- Lets a fitter choose, by screwdriver, which way a motorised valve runs. It carries the turn through the drive module's cover to a switch inside.
- Heights are in mm above the switch's top face, on the common axis.
- Switch: rotor slot 3.4 x 1.5 mm, 3 mm deep, turning 90°.
- Cover, lowered over the part: boss underside at 9.9; cone narrowing from 13.1 to 12.3 mm at 11.0; 12.3 mm bore to 13.0; 10.3 mm hole to the outer face at 14.4.
- Seal: 9.5 x 1.5 mm O-ring in the 12.3 mm bore.
- Two cover posts reach down to 8.5, 7.1 to 10 mm out. Their facing sides lie 2 mm outside two radii 90° apart. At the first radius the slot lies square to it. The posts must take any over-turning.
- Free radius: 10 mm between the posts, 7.1 mm elsewhere.
- Mains inside, no earth; IP54, -30 to 50 °C.
- 10,000 a year.

A fitter's screwdriver touches this part while mains may be live behind it, so it is one insulating piece, injection moulded in flame-retardant PC-ABS.

A 3.2 x 1.3 mm blade enters the rotor by 2.3 mm, with 0.1 mm of play a side. The 10 mm head ends 0.2 mm above the cover, leaving little to knock, and has a driver slot 1.2 mm deep.

Between head and bore the O-ring has (12.3 - 10) / 2 = 1.15 mm, so its 1.5 mm cord is squeezed by about 0.3 mm. As the cover comes down, an 11.9 mm step under the ring carries it past the cone into the straight bore. The 14 mm flange below is wider than the cone's mouth, so the knob can't be pulled out.

A 4 mm wide lug reaches 9.5 mm from the axis and meets the posts over 1.2 mm of height, at 0 and 90°.

A ring-shaped recess from below cuts the thickness round the stem from 6.4 to 3.6 mm, which limits sink there. Nothing is undercut, so the mould needs no slides.

The part in OpenSCAD (millimetres):

```openscad
// Direction knob, upright on the z axis. The switch's top face is at z = 81.6.

$fn = 96;

SEAM_Z = 75;
MOD_TOP = 96;
KNOB_D = 10;
GLAND_D = 12.3;
GLAND_Z = [92.6, 94.6];  // room for the knob's O-ring
LEAD_Z = 91.5;
KNOB_FLANGE_R = 7;
KNOB_FLANGE_Z = [LEAD_Z - 1.7, LEAD_Z - 0.2];
KNOB_LUG_W = 4;
KNOB_LUG_R = [7.1, 9.5];
BOARD_T = 1.6;
SWITCH_H = 5;
BOARD_TOP = SEAM_Z + BOARD_T;
eps = 0.01;

r = KNOB_D / 2;
step = GLAND_D / 2 - 0.2;
low = KNOB_FLANGE_Z[0];
under = KNOB_FLANGE_Z[1];
foot = BOARD_TOP + SWITCH_H + 0.4;

module rectangle(xs, ys) {
    translate([xs[0], ys[0]])
        square([xs[1] - xs[0], ys[1] - ys[0]]);
}

// Extrudes a sketch from z0 up to z1.
module prism(z0, z1) {
    translate([0, 0, z0])
        linear_extrude(z1 - z0)
            children();
}

difference() {
    union() {
        rotate_extrude()
            polygon([
                [0, foot], [1.9, foot], [2.1, GLAND_Z[0]], [3.4, GLAND_Z[0]],
                [3.5, low], [KNOB_FLANGE_R, low], [KNOB_FLANGE_R, under],
                [step, under], [step, GLAND_Z[0]], [r, GLAND_Z[0]],
                [r - 0.05, MOD_TOP + 0.2], [0, MOD_TOP + 0.2]
            ]);
        prism(foot - 2.7, foot + eps)
            rectangle([-1.6, 1.6], [-0.65, 0.65]);
        prism(low, under)
            rectangle([-KNOB_LUG_W / 2, KNOB_LUG_W / 2], [r, KNOB_LUG_R[1]]);
    }
    prism(MOD_TOP - 1, MOD_TOP + 0.2 + eps) {
        rectangle([-3, 3], [-0.5, 0.5]);
        rectangle([-0.5, 0.5], [-2, 2]);
    }
}
```
